A drone's computer is cooled by a fan that draws air through the top of the hull. This panel closes that opening and lets the air in.

- Its recess in the hull is 99.8 x 49.8 mm, with 4.4 mm corners, and 1.5 mm deep.
- Inside a ledge, the clear opening below is 94 x 44 mm.
- Four M2 threaded inserts lie on a rectangle of 89.5 x 39.5 mm about the centre, in 7 mm bosses that stand in the corners of this opening.
- The fan's own inlet, 38 mm across, has 750 mm² of free area; the panel should not throttle it. It lies 2.5 mm below the panel and 8.5 mm off its centre, along its length.
- Nothing may stand above the hull's surface.
- It is handled often and used outdoors in dry weather.
- 150 are needed a year.

A flat sheet that fills the recess flush is 1.5 mm thick. Aluminium 5052 cut by laser gives the outline and all slots in one step without tooling; anodising protects it. At 99 x 49 mm it has 0.4 mm of play all round.

Forty slots, 4.2 mm wide, open about 1,960 mm², over two and a half times the fan's inlet. Most are 13 mm long, with 2.4 mm of metal between rows and 3 mm between ends. The four in the corners are only 8.5 mm long, since a full slot would run into the screw hole.

They are so wide because the fan lies too close below for all slots to count. About 460 mm² of them open over its bore, and air from the rest must pass the gap round its rim, π x 38 x 2.5 = 300 mm². Together that is 760 mm², just over the inlet's 750 mm². Slots 2.6 mm wide would open only about 290 mm² over the bore, 590 mm² with the gap, a fifth less than the inlet.

The screw holes are drilled and countersunk in a jig, so that M2 heads lie flush. Two 3 mm holes sit in the middle row.

The model, in CadQuery:

```python
"""Top panel."""

import math
import cadquery as cq

CORNERS = [(1, -1), (-1, 1), (1, 1), (-1, -1)]  # signs of x and y
PANEL_L = 99
PANEL_W = 49
PANEL_T = 1.5
PANEL_ROUND = 4
PANEL_SCREWS = (89.5, 39.5)
VENT_L, VENT_W, VENT_PITCH, VENT_SHORT, PANEL_HOLE, PANEL_HOLES = 13, 4.2, (16, 6.6), 8.5, 3, 26  # narrower slots would throttle the fan


def grid(length, width, x=0):
    """The four corners of a hole pattern."""
    return [(x + a * length / 2, b * width / 2) for a, b in CORNERS]


vents = {VENT_L: [], VENT_SHORT: []}
for row in range(-3, 4):
    for column in (-2.5, -1.5, -0.5, 0.5, 1.5, 2.5):
        length = VENT_SHORT if abs(row) == 3 and abs(column) > 2 else VENT_L
        if row or abs(column) > 1:
            x = column * VENT_PITCH[0] - math.copysign((VENT_L - length) / 2, column)
            vents[length].append((x, row * VENT_PITCH[1]))

panel = (
    cq.Workplane("XY")
    .box(PANEL_L, PANEL_W, PANEL_T, centered=(True, True, False))
    .edges("|Z")
    .fillet(PANEL_ROUND)
)
for length, points in vents.items():
    panel = panel.faces(">Z").workplane(origin=(0, 0, 0)).pushPoints(points).slot2D(length, VENT_W).cutThruAll()

result = (
    panel.faces(">Z")
    .workplane(origin=(0, 0, 0))
    .rarray(PANEL_HOLES, 1, 2, 1)
    .hole(PANEL_HOLE)
    .faces(">Z")
    .workplane(origin=(0, 0, 0))
    .pushPoints(grid(*PANEL_SCREWS))
    .cskHole(2.2, 4, 90)
)
```
